To set the zero of a robot's forearm roll, a fitter lays a 5 mm wide key across the joint between the elbow and a turning ring. Each side needs a plate that takes the key, and I want the same plate on both.

Use the elbow's end face as datum. The elbow's pocket is 24.1 mm wide, 1 mm deep, open at the face and closed 17.5 mm behind it. The ring starts 1 mm in front of the face; its pocket is equally wide and deep, and closes 19 mm in front. The closed corners have a 2.5 mm radius. Both pockets lie about 76 mm from the roll axis.

The plates must never rub as the ring turns, and the key should find zero within 0.1°. Coolant mist gets there. That makes 2,000 plates a year.

Accuracy comes from the width. A plate of 24 mm in a 24.1 mm pocket can be off by 0.05 mm, which at 76 mm radius is 0.04°, or 0.08° for both plates together. That leaves too little for the key's play, so both plates are pressed against the same side of their pockets as they are bonded, and this error cancels. The slot's middle is held 12 mm from either side within 0.02 mm, and its width to 5.01 to 5.03 mm after anodising. With a key of 4.97 to 5 mm, the slots can be 0.04 mm out of line and the key adds 0.07 mm, its slant included. Together that is 0.11 mm, or under 0.09°.

The length is 17 mm. Pushed to the closed end, the plate stops 0.5 mm short of the elbow's face; on the ring it can sit 0.5 mm from either end. The two plates are then 2 mm apart and can't rub. The corners have the pockets' 2.5 mm radius.

A slot 5 mm wide runs in 9 mm from one edge, which guides the key and leaves 8 mm of solid plate behind it. At 3 mm thick, the plate stands 2 mm out of its pocket, so the slot is easy to see and feel.

It is a flat outline, so it is wire cut in stacks from 5052 aluminium, tumbled and anodised against the mist. Laser cutting would be cheaper, but it strays by about 0.1 mm, which is 0.08° on each plate. It is bonded in, since the pocket already places it.

CAD program (build123d, mm):

```python
"""Zero plate. The origin is the middle of its underside, not the elbow's end face; x lies along the roll axis, and the slot opens toward +x."""

import math
from build123d import *

ADD = Mode.ADD
CUT = Mode.SUBTRACT
KEY = 5
ZERO_SIZE = (17, 24, 3)
ZERO_CORNER = 2.5


def oblong(wide, high, r=0, at=(0, 0), turn=0):
    with BuildSketch() as sketch:
        with Locations(at):
            if r * 2 == high == wide:
                Circle(r)
            elif r * 2 == high:
                SlotOverall(wide, high, rotation=turn)
            elif r:
                RectangleRounded(wide, high, r, rotation=turn)
            else:
                Rectangle(wide, high, rotation=turn)
    return sketch.sketch


def slab(plane, sketch, amount, taper=0, mode=ADD):
    """Extrudes a sketch from a plane; a taper makes it smaller on its way."""
    way = plane.z_dir * math.copysign(1, amount)
    faces = [face if face.normal_at().dot(way) > 0 else -face for face in (plane * sketch).faces()]
    return extrude(faces, amount=abs(amount), taper=taper, mode=mode, clean=False)


with BuildPart() as part:
    slab(Plane.XY, oblong(*ZERO_SIZE[:2], ZERO_CORNER), ZERO_SIZE[2])
    slab(Plane.XY, oblong(ZERO_SIZE[0] + 1, KEY, at=(ZERO_SIZE[0] / 2, 0)), ZERO_SIZE[2], mode=CUT)

result = part.part.clean()
```
